Two of these hang a sausage stuffer's meat container on its lower pins, one at each side. Take the pin's axis as datum, and measure sideways from the container's axis.

- Container: 153 mm outside diameter, stainless, its bottom 22 mm below the pin.
- Pin: a round head, 16 mm across, from 79 to 89 mm sideways. A fixed plate lies behind it, from 89 mm outward.
- Stuffing presses the container down on each pin with 3.6 kN.
- The container tilts back about the pins, and must stop at 60 degrees against a fixed corner 47.7 mm behind and 5.6 mm above the pin. That stop reaches in to 78 mm sideways.
- With the container tilted, a user draws it off the pins and hangs it back by hand.
- Washed with the container.
- 4,000 a year.

The bracket has to reach out from the round shell, sit on the pin's head and meet the stop. A channel does all three: two legs stand on the shell, and a flat web faces the pin. It is 2 mm 304, laser cut, bent twice and TIG welded.

The web's outer face is at 87.5 mm, 1.5 mm short of the fixed plate. Its slot opens downward, so the container lifts off. The slot is 16.4 mm wide with a round end that sits on the head, and its mouth widens by 2 mm a side to find the pin. The bearing pressure is 3,600 / (16 x 2) = 112 MPa, about half the yield of soft 304.

The width sets the tilt. At 38 mm the rear leg is 19 mm from the pin, and at 60 degrees the corner is also 47.7 x 0.5 - 5.6 x 0.87 = 19 mm off, so they touch. That happens 44 mm up the leg; the bracket goes on to 54 mm.

The model, in OpenSCAD:

```openscad
// Lower bracket.

$fn = 96;

UPRIGHT_X = 92;
PIVOT_Z = 136;
PIN_HEAD_D = 16;
REST_T = 3;
BORE = 150;
SHELL_T = 1.5;
BOTTOM_Z = 114;
SHELL_R = BORE / 2 + SHELL_T;
BRACKET_T = 2;
BRACKET_R = 2;
BRACKET_W = 38;
BRACKET_PLAY = 1.5;
LOWER_BRACKET = [BOTTOM_Z - PIVOT_Z, 54];
PIVOT_SLOT = 16.4;
SLOT_LEAD = 2;
BRACKET_X = UPRIGHT_X - REST_T - BRACKET_PLAY;
eps = 0.01;

// A rectangle from x = start to x = end, with its two corners at the end rounded.
module rounded_end(start, end, width, r) {
    hull() {
        translate([start, -width / 2])
            square([end - r - start, width]);
        for (side = [-1, 1])
            translate([end - r, side * (width / 2 - r)])
                circle(r);
    }
}

// A channel that stands on the shell. The origin is on the cylinder's axis, level with the pin.
module bracket(low, high) {
    inner_w = BRACKET_W - 2 * BRACKET_T;
    foot = sqrt(pow(SHELL_R, 2) - pow(inner_w / 2, 2));
    translate([0, 0, low])
        linear_extrude(high - low)
            difference() {
                rounded_end(foot, BRACKET_X, BRACKET_W, BRACKET_R + BRACKET_T);
                rounded_end(foot - eps, BRACKET_X - BRACKET_T, inner_w, BRACKET_R);
            }
}

// The lower bracket's slot, about the pin: it opens downward, with a lead-in.
module pivot_slot() {
    half = PIVOT_SLOT / 2;
    mouth = LOWER_BRACKET[0];
    top = PIN_HEAD_D / 2;
    translate([BRACKET_X - BRACKET_T - eps, 0, 0])
        rotate([90, 0, 90])
            linear_extrude(BRACKET_T + 2 * eps) {
                polygon([
                    [-half, top - half],
                    [-half, mouth + 2 * SLOT_LEAD],
                    [-half - SLOT_LEAD, mouth],
                    [-half - SLOT_LEAD, mouth - eps],
                    [half + SLOT_LEAD, mouth - eps],
                    [half + SLOT_LEAD, mouth],
                    [half, mouth + 2 * SLOT_LEAD],
                    [half, top - half]
                ]);
                translate([0, top - half])
                    circle(half);
            }
}

difference() {
    bracket(LOWER_BRACKET[0], LOWER_BRACKET[1]);
    pivot_slot();
}
```
